The disc presses fruit against the floor of a strainer. Measure from the strainer's axis and the level edge of its floor.

- Work in an 82 mm bore, tilting on the way down, without jamming.
- Match a floor that is 6 mm higher in the middle: level to 13 mm radius, then falling to the edge level at 32 mm. Eight ribs, 1 mm high, lie on the slope.
- Take a welded steel stem on top. Its foot is 13 mm wide and reaches 10 mm to one side of the axis and 2.5 mm to the other.
- Bear 568 N, up to 15 mm off centre.
- Return any liquid that gets above it.
- Acid food, dishwasher.
- Supply 100,000 a year.

Matching the floor's bow leaves little pulp unpressed, so the disc is crowned by the same 6 mm. It is pressed from 2 mm 316 stainless, polished after welding.

At 80 mm across it has 1 mm of gap all round. The edge turns up into a lip, 6 mm high overall with a 5 mm corner radius, which stiffens the disc. Tilted, it can span no more than √(80² + 6²) = 80.2 mm, so it cannot wedge in the 82 mm bore.

The crown's top is flat over about 23 mm, which gives the stem's foot a level seat for its weld. Between crown and lip lies a trough, where liquid that has come past the edge collects. Eight 2.5 mm holes at 34 mm radius drain it back to the strainer.

The model, in FreeCAD:

```python
"""Disc. The origin is on the strainer's axis, 48 mm below the level edge of its floor."""

import math

import FreeCAD as App
import Part
from FreeCAD import Vector

CUP_H = 104.2
BORE_R = 41
FLOOR_Z = 48
CROWN_R, CROWN_FOOT_R, CROWN_H = 13, 32, 6  # floor and disc bow up alike
CROWN_BEND = 8
RIB_H = 1
HOLE_D = 2.5
DISC_R, DISC_T, DISC_LIP, DISC_CORNER = BORE_R - 1, 2, 6, 5
DISC_Z = FLOOR_Z + 1.1 * RIB_H  # shut, it lies on the floor's sloping ribs
DRAINS, DRAIN_R = 8, 34  # holes in the trough inside the lip

# the crown's slope, and where its bends run into the straights
slope = math.atan2(CROWN_H, CROWN_FOOT_R - CROWN_R)
bend = CROWN_BEND * math.tan(slope / 2)
bend_r, bend_z = bend * math.cos(slope), bend * math.sin(slope)
wall_r, wall_z = DISC_T * math.sin(slope), DISC_T * math.cos(slope)
crown_z = DISC_Z + CROWN_H


def arc(start, end, centre):
    """The shorter arc from start to end about centre."""
    radius = (start - centre).Length
    middle = centre + ((start - centre) + (end - centre)).normalize() * radius
    return Part.Arc(start, middle, end).toShape()


def disc_shell(lip=DISC_LIP):
    """A round shell, its underside drawn first, then its upper side back to the axis."""
    crown = Vector(CROWN_R - bend, 0, crown_z - CROWN_BEND)
    foot = Vector(CROWN_FOOT_R + bend, 0, DISC_Z + CROWN_BEND)
    corner = Vector(DISC_R - DISC_CORNER, 0, DISC_Z + DISC_CORNER)

    # radius, height, and the centre of the arc that leads there, if any
    outline = [
        (0, crown_z, None),
        (CROWN_R - bend, crown_z, None),
        (CROWN_R + bend_r, crown_z - bend_z, crown),
        (CROWN_FOOT_R - bend_r, DISC_Z + bend_z, None),
        (CROWN_FOOT_R + bend, DISC_Z, foot),
        (DISC_R - DISC_CORNER, DISC_Z, None),
        (DISC_R, DISC_Z + DISC_CORNER, corner),
        (DISC_R, DISC_Z + lip, None),
        (DISC_R - DISC_T, DISC_Z + lip, None),
        (DISC_R - DISC_T, DISC_Z + DISC_CORNER, None),
        (DISC_R - DISC_CORNER, DISC_Z + DISC_T, corner),
        (CROWN_FOOT_R + bend, DISC_Z + DISC_T, None),
        (CROWN_FOOT_R - bend_r + wall_r, DISC_Z + bend_z + wall_z, foot),
        (CROWN_R + bend_r + wall_r, crown_z - bend_z + wall_z, None),
        (CROWN_R - bend, crown_z + DISC_T, crown),
        (0, crown_z + DISC_T, None),
    ]
    edges = []
    for (r1, z1, _), (r2, z2, centre) in zip(outline, outline[1:] + outline[:1]):
        start, end = Vector(r1, 0, z1), Vector(r2, 0, z2)
        if centre is None:
            edges.append(Part.LineSegment(start, end).toShape())
        else:
            edges.append(arc(start, end, centre))
    profile = Part.Face(Part.Wire(edges))
    return profile.revolve(Vector(0, 0, 0), Vector(0, 0, 1), 360)


drains = []
for i in range(DRAINS):
    angle = 2 * math.pi * i / DRAINS
    foot_point = Vector(DRAIN_R * math.cos(angle), DRAIN_R * math.sin(angle), 0)
    drains.append(Part.makeCylinder(HOLE_D / 2, CUP_H, foot_point))

result = disc_shell().cut(drains)
Part.show(result)
```
